Each corner wheel of the robot shows a bare motor cover with screw ends. Please design the cap that hides it and keeps dirt off. Measure along the axle from the wheel's mid-plane, outward.

The cover's flat face is at 27.5 mm. Its rim is 99 mm across from 27.5 down to 24.3 mm, then steps in to 97.2 mm down to 22.5 mm, where the roller carriers begin. The rollers are up to 54 mm thick and lie across the wheel with their axes 68 mm from its centre; the cap must clear them. The cover cannot take more screws.

The cap goes on by hand after the wheel is bolted up, and has to stay on through kerb knocks, rain and -10 to 40 °C. It turns with the wheel. It is the part people see, so a plain disc will not do. 2,000 a year.

With no screws allowed, the step behind the cover's rim is the only hold. Five clips, 14 mm wide and 1 mm thick, hook 0.8 mm behind it. They are only about 4.5 mm long, so snapping on strains them by 3 × 1 × 0.8 / (2 × 4.5²) = 6 %. Polypropylene stands that, and rain does not swell it. It must be an impact copolymer: the plain homopolymer turns brittle near 0 °C, and a kerb knock at -10 °C could snap its clips. Slits 1.5 mm wide free each clip from the skirt, which hides the rim between them.

The cap is injection moulded: clips, skirt and dome come out in one piece. The hooks' upper faces are almost square and would catch on a plain core, so the mould needs a lifter at each clip that draws inward by more than 0.8 mm as the cap is ejected. The dome is 1.8 mm thick and 110 mm across. Its edge comes down to 24.9 mm, about 1 mm clear of the largest rollers, and it rises to 35 mm in the middle.

Five fields, 0.6 mm deep, leave raised spokes between them for looks. The clips sit under the spokes, where the wall keeps its full thickness.

The part in build123d (millimetres):

```python
"""Hub cap."""

import math
from build123d import *

OMNI = dict(bore=36.5, outside=39.5, half=22.5, flange=49.5, face=27.5, web=24, screw_r=45, screws=4)
HUBCAP_R, HUBCAP_TOP, HUBCAP_T, PETALS, PETAL_ANGLE = 55, 35, 1.8, 5, 20
HUBCAP_CLIP_W, HUBCAP_CLIP_T, HUBCAP_SLIT, HUBCAP_BARB = 14, 1, 1.5, 0.8  # a clip under each spoke, slit free of the skirt


def corners(points, plane=Plane.XY):
    """A polygon of corners (a, b) or (a, b, radius)."""
    with BuildSketch() as sketch:
        Polygon(*[p[:2] for p in points], align=None)
        for a, b, *radius in points:
            if radius and radius[0]:
                fillet(sketch.vertices().sort_by_distance((a, b, 0))[0], radius[0])
    return plane * sketch.sketch


def chamfered(points):
    """Corners (r, z), with each corner (r, z, size) replaced by its chamfer."""
    out = []
    for before, (r, z, *size), after in zip(points[-1:] + points, points, points[1:] + points[:1]):
        for other in (before, after) if size else ():
            share = size[0] / math.dist((r, z), other[:2])
            out.append((r + (other[0] - r) * share, z + (other[1] - z) * share))
        if not size:
            out.append((r, z))
    return out


def section(points):
    """Half the section of a round piece about z."""
    return corners(chamfered(points), Plane.XZ)


HUBCAP_RIM, HUBCAP_KNEE = 25.4, (50, 30.4)


def dome(drop, z0):
    """The hub cap's outside, lowered by drop, as a solid that stands on z0."""
    knee, rim = (HUBCAP_KNEE[0] - drop / 3, HUBCAP_KNEE[1] - drop), (HUBCAP_R - drop, HUBCAP_RIM)
    with BuildPart() as solid:
        with BuildSketch(Plane.XZ):
            with BuildLine():
                crown_arc = TangentArc((0, HUBCAP_TOP - drop), knee, tangent=(1, 0))
                TangentArc(knee, rim, tangent=crown_arc % 1)
                Polyline(rim, (rim[0], z0), (0, z0), (0, HUBCAP_TOP - drop))
            make_face()
        revolve(axis=Axis.Z)
    return solid.part


def petals():
    """The shallow fields between the cap's spokes."""
    with BuildPart() as fields:
        with BuildSketch(Plane.XY.offset(HUBCAP_RIM)):
            with PolarLocations(0, PETALS, PETAL_ANGLE):
                add(corners([(9, 0, 6), (43, -22, 3), (50, 0, 40), (43, 22, 3)]))
        extrude(amount=12)
        add(dome(0.6, 20), mode=Mode.SUBTRACT)
    return fields.part


def under_spokes(width, draft):
    """A wedge across the skirt under each spoke."""
    with BuildPart() as wedges:
        with BuildSketch(Plane.XY.offset(OMNI["half"])):
            with PolarLocations(OMNI["flange"], PETALS, PETAL_ANGLE + 180 / PETALS):
                Rectangle(8, width)
        extrude(amount=8, taper=draft)
    return wedges.part


def hubcap_skirt():
    """The clips lie on the cover's flange and hook behind it; the skirt between them hides its edge."""
    r, z = OMNI["flange"], OMNI["half"] + 0.4
    tip, back = r - HUBCAP_BARB, r + HUBCAP_CLIP_T
    with BuildPart() as clips:
        revolve(section([(r - 0.1, z), (back, z), (back + 0.1, 28.8), (r - 0.05, 29.2), (r, z + 1.4), (tip, z + 1.35), (tip, z + 1.1)]), Axis.Z)
        add(under_spokes(HUBCAP_CLIP_W, -1), mode=Mode.INTERSECT)
    with BuildPart() as skirt:
        revolve(section([(r + 0.3, z), (r + 1.6, z), (r + 1.7, 28.8), (r + 0.2, 29.2)]), Axis.Z)
        add(under_spokes(HUBCAP_CLIP_W + 2 * HUBCAP_SLIT, 1), mode=Mode.SUBTRACT)
        add(clips.part)
    return skirt.part


with BuildPart() as cap:
    add(dome(0, HUBCAP_RIM - 0.5))
    add(dome(HUBCAP_T, 20), mode=Mode.SUBTRACT)
    add(hubcap_skirt())
    add(petals(), mode=Mode.SUBTRACT)

result = cap.part
```
